- Make a one-way valve for the plug under a hand-squeezed suction bulb. It lets air out during the squeeze, then holds 8 kPa of suction in the bulb.
- Datum: the plug's underside, on the valve's own axis. The bulb is above, room air below.
- The plug is 1.5 mm thick. It has a 2 mm hole on the axis, countersunk from below to 2.8 mm, and two 1.4 mm air holes centred 2.5 mm to either side.
- Room below the plug: a tube wall stands 4.6 mm from the axis on one side, the handle's neck 5.9 mm on the other. Above it, a collar stands 2 mm away on one side.
- It is fitted by hand from below and must stay in by itself.
- The whole squeeze may take 50 N, so opening should cost little.
- 0 to 35 °C; 50,000 a year.

A soft disc that the suction itself pulls shut needs no spring. Silicone of 50 Shore A stays flexible at 0 °C, and pressing it in a mould gives disc, stem and bead in one piece.

- **Rim.** It is 8.2 mm across and touches the plug from 3.7 mm outward. The air holes end at 2.5 + 0.7 = 3.2 mm, so 0.5 mm lies between them and the seal. The tube wall is also 0.5 mm away.
- **Closing.** The rim is moulded 0.3 mm higher than the plug's face, so it is bent and pressed on once fitted. Suction adds 0.008 × 43 = 0.34 N.
- **Opening.** The disc is only about 0.65 mm thick. I estimate that it lifts at 3 kPa, to be tested.
- **Holding.** A 2.8 mm bead squeezes through the 2 mm hole and catches behind it. The slim tail reaches 6.5 mm past the plug.
- **Parting.** It lies behind the rim, clear of the seal.

The part in CadQuery (millimetres):

```python
"""Umbrella valve. Lets the air out of the squeezed bulb; its bead, pulled through by the tail, keeps its rim pressed on the plug"""

import cadquery as cq

PLAY = 0.1
PLUG_T = 1.5
UMBRELLA_D = 8.2
UMBRELLA_H = 1.1
UMBRELLA_STEM = 2
UMBRELLA_BEAD = 0.4
UMBRELLA_TAIL = 8
UMBRELLA_PRESS = 0.3

rim, stem, bead = UMBRELLA_D / 2, UMBRELLA_STEM / 2, UMBRELLA_STEM / 2 + UMBRELLA_BEAD
valve = (
    cq.Workplane("XZ")
    .polyline([
        (0, -UMBRELLA_H),
        (bead, -UMBRELLA_H),
        (rim, -UMBRELLA_PRESS),
        (rim, UMBRELLA_PRESS),
        (rim - 0.4, UMBRELLA_PRESS),
        (stem, -0.6),
        (stem, PLUG_T),
        (bead, PLUG_T),
        (bead, PLUG_T + UMBRELLA_BEAD),
        (bead / 2, 2 * PLUG_T),
        (bead / 2 - PLAY, UMBRELLA_TAIL),
        (0, UMBRELLA_TAIL),
    ])
    .close()
    .revolve(360, (0, 0, 0), (0, 1, 0))
)

result = valve
```
